This part leads air from a round fan housing into the eight-sided shroud of a motor. z runs rearward from its front edge.

- Shroud: octagon 223 across, flats 145 wide, sheet 1.5 thick.
- Motor: M4 threads in both sides, 109.7 from the axis, 64 above and below it, at z 6.
- Fan housing: sits at z 75 on a flat face, rim 200 across, with four lobes 14 across for M4 screws at radius 102.5, at 22.5° either side of top and bottom. The screws must come out from behind without a spanner inside.
- Terminal box: its neck, 84 wide and 40 long, comes down through the top, centred at z 43. The box's underside is 112.5 above the axis.
- It must stand knocks in rental use.
- 2,500 a year.

The section changes from a wide-flatted octagon to a regular one, which bending cannot do in one piece. So the hood is drawn from 1.5 DC01, then trimmed and pierced.

It keeps the shroud's section for 25 mm, then tapers to 215 across at z 68, where its rear edge starts to round. Its top stays at or below 111.5, 1 mm under the terminal box. Edges are rounded to 7 outside for drawing.

A regular octagon puts its corners at 22.5° either side of top and bottom, where the housing's screws are. Over the flats, radius 102.5 would fall in the rounded edge. Holes of 5.4 there take clinch nuts.

The air opening is 170. The window is 86 x 42, 1 mm clear of the neck all round, and closed on all sides, so the sheet stays stiff.

CAD program (FreeCAD, mm):

```python
"""Hood."""

import math
import FreeCAD as App
import Part
from FreeCAD import Vector

CLEAR = {3: 3.4, 4: 4.5, 5: 5.5, 6: 6.6, 8: 9.0}
SQUARE = 220
HALF = SQUARE / 2
SIDE_SCREW_UP = 64
NECK_AT = 268
SKIN_T = 1.5
SHROUD_HALF, SHROUD_FLAT = HALF + SKIN_T, 72.5
HOOD_AT = 225
HOOD_STRAIGHT, HOOD_LEN, HOOD_END_HALF, HOOD_R = 25, 75, 107.5, 7
HOOD_SCREW_AT = 231  # far enough from the rim to pierce the hole
HOOD_OPENING = 170
DRUM_CIRCLE = 205
DRUM_ANGLES = (67.5, 112.5, 247.5, 292.5)
CLINCH_HOLE = 5.4
NECK_W = 84
NECK_L = 40


def polar(radius, degrees):
    return radius * math.cos(math.radians(degrees)), radius * math.sin(math.radians(degrees))


def lean(height, degrees):
    return height * math.tan(math.radians(degrees))


def outline(points, z):
    """A closed wire through corners (x, y) at height z."""
    corners = [Vector(x, y, z) for x, y in points]
    return Part.makePolygon(corners + corners[:1])


def octagon(half, flat):
    return [(half, -flat), (half, flat), (flat, half), (-flat, half), (-half, flat), (-half, -flat), (-flat, -half), (flat, -half)]


def inset_flat(flat, inset):
    return flat - lean(inset, 22.5)


def hood_form(inset, below=10):
    """The hood's solid form, inset from its outside; it runs on below the rim at Z = 0."""
    front = octagon(SHROUD_HALF - HOOD_R, inset_flat(SHROUD_FLAT, HOOD_R))
    end = octagon(HOOD_END_HALF - HOOD_R, lean(HOOD_END_HALF - HOOD_R, 22.5))
    form = Part.makeLoft([outline(front, -below), outline(front, HOOD_STRAIGHT), outline(end, HOOD_LEN - HOOD_R)], True, True)
    return form.makeOffsetShape(HOOD_R - inset, 0.0001, inter=True, join=0)


def hood_window():
    """The cutter of the window for the terminal box's neck."""
    w, l, z = NECK_W / 2 + 1, NECK_L / 2 + 1, NECK_AT - HOOD_AT
    window = Part.makeBox(2 * w, SQUARE, 2 * l, Vector(-w, 0, z - l))
    return window.makeFillet(5, [e for e in window.Edges if abs(e.Length - SQUARE) < 1e-6])


hood = hood_form(0).cut(hood_form(SKIN_T))
hood = hood.common(Part.makeBox(2 * SQUARE, 2 * SQUARE, 2 * HOOD_LEN, Vector(-SQUARE, -SQUARE, 0)))

low = HOOD_LEN - 2 * SKIN_T
cutters = [Part.makeCylinder(HOOD_OPENING / 2, 4 * SKIN_T, Vector(0, 0, low))]
for a in DRUM_ANGLES:
    x, y = polar(DRUM_CIRCLE / 2, a)
    cutters.append(Part.makeCylinder(CLINCH_HOLE / 2, 4 * SKIN_T, Vector(x, y, low)))
for y in (-SIDE_SCREW_UP, SIDE_SCREW_UP):
    cutters.append(Part.makeCylinder(CLEAR[4] / 2, 2 * SQUARE, Vector(-SQUARE, y, HOOD_SCREW_AT - HOOD_AT), Vector(1, 0, 0)))
cutters.append(hood_window())
for cutter in cutters:
    hood = hood.cut(cutter)

result = hood
Part.show(result)
```
